At the top of a machine's access ladder, a short level rail gives people something to hold as they step on to the landing. This part carries the rail's inner end.

1. It stands on the flat top of a 50 mm wide landing arm, 2,645 mm over the floor.
2. The rail above it is 25 mm square, with its underside at 2,922 mm.
3. The edge of the landing plate is 25 mm from the part's centreline. The part must not touch it.
4. A person may pull the rail with 200 N in any direction.
5. Machines are built to order; 24 of these are needed a year.

Both neighbours are level, so a straight tube with square ends does the job: 2,922 - 2,645 = 277 mm long, sawn from S235 hollow section.

The hardest pull is sideways at the rail's centre, 290 mm above the foot. If the post takes it alone, a 25 x 25 x 2 mm tube sees 200 x 290 / 1,190 mm³ = 49 MPa, or about 62 MPa along a diagonal, so nothing heavier is needed.

The 25 mm width matches the rail, which gives flush sides. It also leaves 12.5 mm to the landing plate, and 12.5 mm of the arm on either side for the weld.

The part in CadQuery (millimetres):

```python
"""Handrail post."""

import cadquery as cq

SKIN = 2
TUBE = 50
LANDING_Z = 2620
HANDRAIL = 25
HANDRAIL_Z = 2922


def box_tube(w, h, wall, length):
    """Hollow section along Z."""
    outer = cq.Workplane("XY").rect(w, h).extrude(length).edges("|Z").fillet(2 * wall)
    inner = (
        cq.Workplane("XY")
        .rect(w - 2 * wall, h - 2 * wall)
        .extrude(length)
        .edges("|Z")
        .fillet(wall)
    )
    return outer.cut(inner)


post = box_tube(HANDRAIL, HANDRAIL, SKIN, HANDRAIL_Z - LANDING_Z - TUBE / 2)

result = post
```
